When the servo in a prosthetic hand pushes its rod out, the reaction of up to 48 N drives its housing backward, and this piece holds it. Measured along the servo's axis from the hand's rear face, the motor case is 15 mm wide from x = 3 to 40 mm, and a 12 mm square tube follows to 76.5 mm. Two 2.2 mm screws, running from the hand's back toward its palm, stand at x = 71 mm, 9.6 mm to each side of the axis. They clamp the tube between two plastic shells, from x = 66.8 mm to the tube's end. Servo and piece turn together: behind the case there is only a round recess, 17.7 mm across and from x = 1.3 to 2.4 mm, which has to guide the tail, and a circuit board lies 10.3 mm from the axis up to x = 41 mm. The hand is worn indoors; 60 are made each year.

Only 1.7 mm lies between the motor case and the bottom of the recess, too little for a plastic bar under 48 N. A flat stainless 304 U, laser-cut from 0.91 mm sheet and tumbled, fits there and needs no bending.

The rear bar is 1.2 mm deep and 17.2 mm wide, so it turns in the recess with 0.25 mm at each end and keeps the tail centred in the plane of the sheet. Across the sheet it does not: there the bar has 1.6 mm of room and the case can slide between the legs, so only the shells clamped on the tube hold the tail that way. The legs pass the case with 0.1 mm of play. They widen from 1 mm at the bar to 1.5 mm at the case's front end, where their outside is 9.1 mm from the axis, still clear of the board. Beside the narrower tube they are 2 mm wide.

At the thinnest place each leg carries 24 N on 1.0 × 0.91 mm, or 26 MPa. Bending at the corners adds to that; I estimate 130 MPa in all, still to be tested. The legs end in 5.6 mm eyes with 2.25 mm holes, a close fit on the screws.

The model, in CadQuery:

```python
"""Servo yoke. x runs along the servo's axis from the hand's rear face. The sheet's underside is at z = 0; the axis runs through the middle of its thickness, at z = 0.455."""

from math import cos, radians, sin
import cadquery as cq

PLAY = 0.25  # the legs step inward twice this far beyond the motor case's front end
MOTOR_X = (3, 32, 40)
MOTOR_W = 15
TUBE = 12
CLAMP_X = 71
CLAMP_Y = 9.6
YOKE_T, YOKE_BAR, YOKE_LEG, YOKE_PLAY, YOKE_EYE, YOKE_HOLE = 0.91, 1.2, 2, 0.1, 5.6, 2.25
YOKE_TAPER = (1, 1.5)
YOKE_R = MOTOR_W / 2 + YOKE_PLAY + YOKE_TAPER[0]


def polar(r, angle, at=(0, 0)):
    return at[0] + r * cos(radians(angle)), at[1] + r * sin(radians(angle))


rear, step = MOTOR_X[0], MOTOR_X[2] + 2 * PLAY
case, tube, neck = MOTOR_W / 2 + YOKE_PLAY, TUBE / 2 + YOKE_PLAY, CLAMP_X - 10
yoke = (
    cq.Workplane("XY")
    .polyline([(rear, 0), (rear, case), (step, case), (step + 3, tube), (CLAMP_X - 2, tube), polar(YOKE_EYE / 2, -70, (CLAMP_X, CLAMP_Y)),
               polar(YOKE_EYE / 2, 115, (CLAMP_X, CLAMP_Y)), (neck, tube + YOKE_LEG), (step + 3.5, tube + YOKE_LEG),
               (step + 0.5, case + YOKE_TAPER[1]), (rear - YOKE_BAR, YOKE_R), (rear - YOKE_BAR, 0)])
    .close()
    .extrude(YOKE_T)
    .moveTo(CLAMP_X, CLAMP_Y)
    .circle(YOKE_EYE / 2)
    .extrude(YOKE_T)
    .moveTo(CLAMP_X, CLAMP_Y)
    .circle(YOKE_HOLE / 2)
    .cutThruAll()
    .mirror("XZ", union=True)
)

result = yoke
```
